The joints of a lamp's arm show nuts and screw tips on one side and screw heads on the other, which scratch hands and collect dust. Please design the cover. It goes over a round steel plate of 26.6 mm radius, 1.52 mm thick, and is held by one M3 × 6 pan-head screw at the centre. That screw's nut stands 1.5 mm proud of the plate and is 6.3 mm across.

Heights are from the plate's outer face. Screw tips reach 7.3 mm, as far as 23.4 mm from the centre. Spring stacks reach 26.4 mm from the centre but are only 1.6 mm high. Nuts reach 25.5 mm at up to 5.8 mm high, and 26.2 mm at up to 4.2 mm. The nearest stack leaves 6.4 mm of radius free round the central screw. Tubes move just behind the plate, so nothing may pass its inner face.

It is wiped daily and knocked now and then. Four per lamp make 80,000 a year.

It is a visible shell that gets wiped and knocked, so I mould it in ABS with a 1.6 mm wall.

The bore is 0.3 mm larger in radius than the plate, and the outside comes to 57 mm across. A lip reaches 1.3 mm down the plate's edge. That hides the edge and centres the cover, yet stays 0.2 mm short of the inner face and the moving tubes.

Five ribs inside the wall, 72° apart, keep it short under a firm wipe or a knock. They reach down to the plate's face, and are 2 mm deep and 0.7 mm thick at the foot. If the cover stood only on the nut, 10 N at the edge would bend it too far: a flat 1.6 mm ABS disc, held at 6 mm radius, gives by about 0.5 mm. The slight dome helps only a little, so the lip could pass the inner face by up to 0.3 mm.

With the ribs, a push midway between two of them acts only 8 mm outside the line through their feet, instead of 28.5 mm from the centre. The tipping falls with the square of that arm, to 0.5 × (8 / 28.5)² = 0.04 mm, and the rim's own bending adds less than 0.1 mm. Three ribs would leave an arm of 16 mm and 0.16 mm of tipping, which is too near the limit. The cover is turned so that the ribs stand between the nuts.

The top is 9 mm high at the rim and domed by 1.6 mm, which clears the outermost screw tips by about 0.5 mm. The rim is rounded at 3.5 mm for hand and cloth.

The screw sits in a sunk seat with a 3 mm floor, which stands on the nut, so tightening presses on solid plastic and doesn't bend the dome. The boss round it tapers to about 6.1 mm radius at the bottom and clears the nearest stack. All walls have 1° of draft and the mould opens straight.

The model, in CadQuery:

```python
"""Round cover. A shell on a plate's face, with a sunk seat for its central screw."""

from math import radians, tan
import cadquery as cq

PLATE_R = 26.6
CLINCH_H = 1.5
COVER_WALL, COVER_PLAY, COVER_LIP, COVER_H, COVER_DOME, COVER_EDGE = 1.6, 0.3, 1.3, 9, 1.6, 3.5
COVER_R = PLATE_R + COVER_PLAY + COVER_WALL
RECESS_D, RECESS_FLOOR = 9.5, 3
RIBS, RIB_DEPTH, RIB_T = 5, 2, 0.7  # measured at the foot
DRAFT = 1


def turned(*points):
    """A solid of revolution from points (x, z)."""
    return cq.Workplane("XZ").polyline(points).close().revolve(360, (0, 0, 0), (0, 1, 0))


def tapered(d, start, end):
    """A drafted boss or pin, d across at start and thinner toward end."""
    return turned((0, start), (d / 2, start), (d / 2 - abs(end - start) * tan(radians(DRAFT)), end), (0, end))


def round_cover_body(inset, radius=COVER_R, lip=COVER_LIP):
    """The lip wraps the plate's edge."""
    r, top = radius - inset, COVER_H - inset
    crown, brow = (RECESS_D / 4, top + COVER_DOME), (r - (top + lip) * tan(radians(DRAFT)), top)
    outline = (
        cq.Workplane("XY")
        .moveTo(*crown)
        .sagittaArc(brow, COVER_DOME / 5)
        .lineTo(r, -lip)
        .lineTo(0, -lip)
        .lineTo(0, crown[1])
        .close()
    )
    section = (
        cq.Sketch()
        .face(outline.val())
        .vertices(cq.selectors.NearestToPointSelector((*brow, 0)))
        .fillet(COVER_EDGE - inset)
    )
    return cq.Workplane("XZ").placeSketch(section).revolve(360, (0, 0, 0), (0, 1, 0))


# They stand on the plate between the nuts, and keep the lip off the moving tubes when the rim is pressed
ribs = (
    cq.Workplane("XY")
    .polarArray(COVER_R - COVER_WALL, 0, 360, RIBS)
    .rect(2 * RIB_DEPTH, RIB_T)
    .extrude(COVER_H, taper=-DRAFT)
)

cavity = round_cover_body(COVER_WALL).cut(tapered(RECESS_D + 2 * COVER_WALL, 2 * COVER_H, CLINCH_H)).cut(ribs)

cover = (
    round_cover_body(0)
    .cut(cavity)
    .cut(tapered(RECESS_D, 2 * COVER_H, CLINCH_H + RECESS_FLOOR))
    .cut(cq.Workplane("XY").circle(3.4 / 2).extrude(COVER_H))
)

result = cover
```
